Inside a robot's wrist, a short shaft takes the drive of the last joint from a ring gear to a mitre gear. Positions run along its axis from the wrist's centre.

- Mitre gear: square hole of 22 from 38 to 48, then a 20 bore up to 53.5.
- Two matched ball bearings, 20 bore, from 54 to 66 and 69.5 to 81.5, with spacer and shims.
- Ring gear: square hole of 16.5 from 82 to 96.
- Above it, a slotted nut M15 x 1, 5 high, must clamp the whole stack.
- The cover is at 112.
- Torque reverses at every move, 120 N m at the peak. Any play at the gears shows at the tool.
- Made 1,000 times a year.

Reversing torque without play rules out a loose key. Both gears are pressed on squares, ground 0.02 over their holes: 22.02 at the head and 16.52 at the far end. The squares are cut from rounds of 28 and 20, so their corners stay rounded.

The head, from 38 to 48, is also the shoulder. The nut at the other end pulls ring gear, shims, bearings, spacer and mitre gear against it, so that one nut clamps everything. For that, the flats of the small square run down to 81, which leaves 1 mm free under the gear. With flats that end at 82, level with the top of the stack, the ring gear lands on their ledge if the bearings are even slightly under their nominal width, and the stack stays loose. The longer flats take 0.5 mm from the end of the upper bearing's seat, which is 12 long and can spare it. The thread runs on to 103, past the nut and short of the cover.

Between the gears the shaft is 20.01, a light grip in the bearings. Torsion there is 16 × 120,000 / (π × 20³) = 76 MPa, and about 130 MPa at the small square. 42CrMo4 carries that in reversal with reserve.

It is turned and threaded, the squares are milled, and squares and bearing seat are ground.

CAD program (build123d, mm):

```python
"""J6 shaft. Mitre and ring gear are pressed on ground squares, without play; the nut clamps them and the bearings against the head."""

import math
from build123d import *

LEAD = 0.5
BEARING_GRIP = 0.01


def corners(w, h, about=(0, 0)):
    return [(about[0] + i * w / 2, about[1] + j * h / 2) for i, j in ((-1, -1), (1, -1), (1, 1), (-1, 1))]


def oblong(w, h, r=0, about=(0, 0)):
    return [(*p, r) for p in corners(w, h, about)]


def at(plane, x=0, y=0, z=0, turn=0):
    """A plane shifted along its own axes and turned about its normal."""
    return Plane(plane.location * Pos(x, y, z) * Rot(0, 0, turn))


def back(plane, z=0):
    """The plane at z, facing the other way; spots on it are seen mirrored."""
    return Plane(plane.location * Pos(0, 0, z) * Rot(180, 0, 0))


TOP = Plane.XY
GEAR_6_AT = 82
SHAFT_BEARING = (20, 42, 12)
SHAFT_NUT = 96
SHAFT_HEAD, SHAFT_THREAD, SQUARE_GRIP, SHAFT_SQUARES = 28, 15, 0.02, [(22, 38, 48), (16.5, GEAR_6_AT - 1, 93.5)]  # across the flats, from, to; the small one starts 1 under the ring gear, which so can't land on the shaft
FEATURES = []  # the feature tree: what the machines cut, in the order in which it is modelled


def feature(kind, **sizes):
    FEATURES.append({"kind": kind, **sizes})


def sketch(shape, holes=()):
    """A face from a diameter, or from corners (x, y) and rounded corners (x, y, r). holes: (diameter or corners, spots)."""
    if isinstance(shape, (int, float)):
        rim = Wire.make_circle(shape / 2)
    else:
        if sum(a[0] * b[1] - a[1] * b[0] for a, b in zip(shape, shape[1:] + shape[:1])) < 0:
            shape = shape[::-1]
        points, bends, edges = [Vector(*p[:2]) for p in shape], [], []
        for k, p in enumerate(points):
            u, v = (points[k - 1] - p).normalized(), (points[(k + 1) % len(points)] - p).normalized()
            r, half = sum(shape[k][2:]), math.radians(u.get_angle(v)) / 2
            bends.append([p + u * (r / math.tan(half)), p + (u + v).normalized() * (r / math.sin(half) - r), p + v * (r / math.tan(half))] if r else [p])
        for bend, following in zip(bends, bends[1:] + bends[:1]):
            if len(bend) == 3:
                edges.append(Edge.make_three_point_arc(*bend))
            if (following[0] - bend[-1]).length > 1e-6:
                edges.append(Edge.make_line(bend[-1], following[0]))
        rim = Wire(edges)
    return Face(rim, [Pos(*spot) * sketch(hole).outer_wire() for hole, spots in holes for spot in spots])


def turned(outside, inside=(), start=0, edge=LEAD):
    """Revolves steps (diameter, up to z) from start, outside and in the bore, and chamfers their edges."""
    def run(steps):
        return [p for (d, z), low in zip(steps, [start, *(z for _, z in steps)]) for p in ((d / 2, low), (d / 2, z))]

    points, profile = [Vector(*p) for p in run(outside) + run(inside or [(0, outside[-1][1])])[::-1]], []
    for k, p in enumerate(points):
        u, v = p - points[k - 1], points[(k + 1) % len(points)] - p
        broken = edge and p.X and u.cross(v).Z > 0 and min(u.length, v.length) > 2 * edge
        profile += [p - u.normalized() * edge, p + v.normalized() * edge] if broken else [p]
    profile = [(round(p.X, 4), round(p.Y, 4)) for p in profile]
    revolve(Plane.XZ * sketch(profile), Axis.Z)
    feature("turn", profile=profile)


def squared(plane, flats, long):
    """A square on a shaft's end, from the plane down."""
    extrude(plane * sketch(3 * flats, [(oblong(flats, flats), [(0, 0)])]), long, dir=-plane.z_dir, mode=Mode.SUBTRACT)
    feature("contour", plane=plane, shape=oblong(flats, flats, 1), low=-long, flats=flats)


(big, start, head), (small, seat, end) = SHAFT_SQUARES
with BuildPart() as shaft:
    turned([(SHAFT_HEAD, head), (SHAFT_BEARING[0] + BEARING_GRIP, end), (SHAFT_THREAD, SHAFT_NUT + 7)], start=start)
    squared(back(TOP, start), big + SQUARE_GRIP, head - start + LEAD)
    squared(at(TOP, z=end), small + SQUARE_GRIP, end - seat)

result = shaft.part
```
